- The upper half of the steering hinge in a machine that bends in the middle, 40 degrees each way.
- Datum: the steering axis, at the bearing's mid-height.
- Bearing: spherical plain, 75 outside, outer ring 28 high. It must be held against dropping through.
- Clevis: two plates reach in from the front, 36 apart, 18 above and below the datum.
- Yoke plate: 230 wide; its front face, 80 behind the axis, carries the part.
- Steering cylinder: its fork has a 31 mm slot, centred 1 below the datum, and a 30 mm pin, 200 to the right of the axis. It pushes with 56 kN and pulls with 39.
- A 20 mm locking pin goes through the clevis 75 ahead of the axis, to hold the machine straight in transport. It needs a place to be kept when not in use.
- Mud and rain; ten a year.

Hinge, steering lever and transport lock all lie at one height, so I cut them as one plate. A bolted-on steering arm would put the cylinder's 56 kN through screws.

The plate is 30 thick: it enters the 31 slot and leaves 2 mm below and 4 above in the clevis. The bearing is pressed into a bore 28 deep, which ends on a 2 mm shoulder with a 69 hole, so it cannot drop through. Around it the plate has a radius of 62.

The arm carries a 36 bore for a bronze bush on the cylinder's pin. At the arm's root the cylinder bends it with 56 kN x 97 mm = 5.4 kNm, under 70 MPa.

A nose in front has a 21 hole for the locking pin, and a second 21 hole in the arm stows it. The plate is S355, plasma cut, welded to the yoke plate, and only then drilled and bored: the weld runs 42 mm from the bearing's seat, and would pull a finished press fit out of round.

CAD program (CadQuery, mm):

```python
"""Upper tongue. With the steering arm, and a nose for the lock pin."""

import math
import cadquery as cq

TONGUE = 30
SLAB = 40
GE50 = (50, 75, 35, 28)  # ISO 12240-1: bore, outside, inner and outer ring's width
PIVOT_R = 62
STEER_ARM = 200
LOCK_HOLE = 21
LOCK_AT = (0, -75)
LOCK_STOWED = (-130, 20)
YOKE_Y = (120 - SLAB, 120)
YOKE_HALF = 115
STEER_BUSH = (30, 36, TONGUE, 0, 0)
PRESS = 0.06
LEAD_IN = 1


def belt(plane, *circles):
    """The outline drawn tight round circles (u, v, radius), which are given anticlockwise."""
    normals = [
        math.atan2(b[1] - a[1], b[0] - a[0]) - math.acos((a[2] - b[2]) / math.dist(a[:2], b[:2]))
        for a, b in zip(circles, circles[1:] + circles[:1])
    ]

    def rim(c, a):
        return c[0] + c[2] * math.cos(a), c[1] + c[2] * math.sin(a)

    sketch = plane.moveTo(*rim(circles[0], normals[-1]))
    for k, c in enumerate(circles):
        start, end = normals[k - 1], normals[k]
        if c[2]:
            sketch = sketch.threePointArc(rim(c, start + (end - start) % math.tau / 2), rim(c, end))
        sketch = sketch.lineTo(*rim(circles[(k + 1) % len(circles)], end))
    return sketch.close()


# The bearing's middle is the origin; it goes in from above, on to a shoulder.
z, root = (GE50[3] / 2 - TONGUE, GE50[3] / 2), -45
base = cq.Workplane("XY", origin=(0, 0, z[0]))
seat = GE50[1] - PRESS

arm = belt(
    base,
    (0, 0, PIVOT_R),
    (YOKE_HALF - 12, YOKE_Y[0], 0),
    (12 - YOKE_HALF, YOKE_Y[0], 0),
    (-STEER_ARM, 0, 34),
).extrude(TONGUE)
nose = belt(base, (-38, root, 0), (*LOCK_AT, 27), (38, root, 0)).extrude(TONGUE)

result = (
    arm.union(nose)
    # the bearing's seat, with a lead-in at its mouth
    .faces(">Z").workplane(origin=(0, 0, 0))
    .cboreHole(GE50[1] - 6, seat, GE50[3])
    .faces(">Z").edges("%CIRCLE")
    .filter(lambda e: abs(e.radius() - seat / 2) < 1e-3)
    .chamfer(LEAD_IN)
    # the steering bush, with a lead-in at both mouths
    .faces(">Z").workplane(origin=(0, 0, 0))
    .pushPoints([(-STEER_ARM, 0)])
    .hole(STEER_BUSH[1])
    .edges("%CIRCLE")
    .filter(lambda e: abs(e.radius() - STEER_BUSH[1] / 2) < 1e-3)
    .chamfer(LEAD_IN)
    # the lock pin's holes
    .faces(">Z").workplane(origin=(0, 0, 0))
    .pushPoints([LOCK_AT, LOCK_STOWED])
    .hole(LOCK_HOLE)
)
```
